A hose reel on a sampling boat turns between two upright sides, and this is the port side, away from the motor, with its inner face 31 mm from the reel's middle. From the bed it stands on, the reel's axis is 178 mm up and runs in a snap-in plastic bearing whose groove is 14 mm across and 3 mm wide, a stay for the water swivel fixes to two M3 posts 16 mm fore and aft of the axis, a hose in a grommet for a 10 mm hole crosses 58 mm below and 8 mm aft of it, and a plate 229 mm up joins both sides; studs in the bed and M4 screws in that plate lie 19 mm outboard of the inner face, 25 mm aft and 19 mm forward of the axis. A snagged hose can pull down with 53 N, the place is wet, and 100 are needed a year.

The bearing's groove is 3 mm wide, so the side is 3 mm sheet, and the bearing snaps straight into a 14 mm hole without a housing. Aluminium 5052 bends well and stands the wet bare. The blank is laser-cut with its holes and bent twice.

Foot and top are 27 mm flanges, both turned outboard, so nothing stands in the drum's way and the nuts are reached from outside. The inner bend radius is 4 mm. The fixing holes, 19 mm out, lie well clear of the bends.

The piece is 68 mm wide, which takes both fixings, 44 mm apart, on each flange. The 53 N pull runs down the sheet's own plane, where a section of 68 × 3 mm hardly notices it.

The foot has 4.5 mm holes for the studs. The top has 5.4 mm holes for pressed-in nuts, so the joining plate is screwed on from above. Two 4.2 mm holes take the stay's posts, and a 10 mm hole the grommet.

The model, in CadQuery:

```python
"""Bush cheek. X points outboard from the inner face, Y aft from the middle of the width, which lies 3 mm aft of the reel's axis, and Z up from the bed."""

import cadquery as cq

WALL = 4
TUNNEL_ROOF = 140
ROOF_TOP = TUNNEL_ROOF + WALL
BEARER_H = 16
SOLE = ROOF_TOP + BEARER_H
SHEET = 2
TRAY_WALL = 3
WET = SOLE + TRAY_WALL
BED = WET + SHEET
FRAME_H = 113
FRAME_TOP = BED + FRAME_H
CHEEK_X, CHEEK_Y, CHEEK_W, CHEEK_H, CHEEK_T, CHEEK_R, CHEEK_LIP = 818, 31, 68, 229, 3, 4, 27
CHEEK_BOLTS = [(CHEEK_X + u, y) for y in (-50, 50) for u in (-22, 22)]
REEL_X = 815
REEL_Z = 343
AXLE_D = 12
STAY_PITCH = 32
PUMP_X = 800
TUBE_R = 23
GALLERY_X = PUMP_X + TUBE_R
GALLERY_Z = 7
SIDES = (-1, 1)  # port, starboard


def folded(x, z, height, radius):
    """A block from x out to the lips' edge and from z up, with its two inboard corners rounded."""
    return (
        cq.Workplane("XY", origin=(x, 0, z))
        .box(CHEEK_LIP - x, CHEEK_W, height, centered=(False, True, False))
        .edges("|Y and <X")
        .fillet(radius)
    )


side = -1
holes = [(0, 0, AXLE_D + 2), *[(side * STAY_PITCH / 2, 0, 4.2) for side in SIDES]]

along = lambda x: side * (CHEEK_X - x)
plate = folded(0, 0, CHEEK_H, CHEEK_R + CHEEK_T).cut(
    folded(CHEEK_T, CHEEK_T, CHEEK_H - 2 * CHEEK_T, CHEEK_R)
)
for z, d in ((0, 4.5), (CHEEK_H - CHEEK_T, 5.4)):
    plate = plate.cut(
        cq.Workplane("XY", origin=(0, 0, z))
        .pushPoints([(y - CHEEK_Y, along(x)) for x, y in CHEEK_BOLTS if y > 0])
        .circle(d / 2)
        .extrude(CHEEK_T)
    )
for u, v, d in [*holes, (REEL_X - GALLERY_X, FRAME_TOP + GALLERY_Z - REEL_Z, 10)]:  # the last is the delivery hose's
    plate = plate.cut(
        cq.Workplane("YZ")
        .center(along(REEL_X - u), REEL_Z - BED + v)
        .circle(d / 2)
        .extrude(CHEEK_T)
    )

result = plate
```
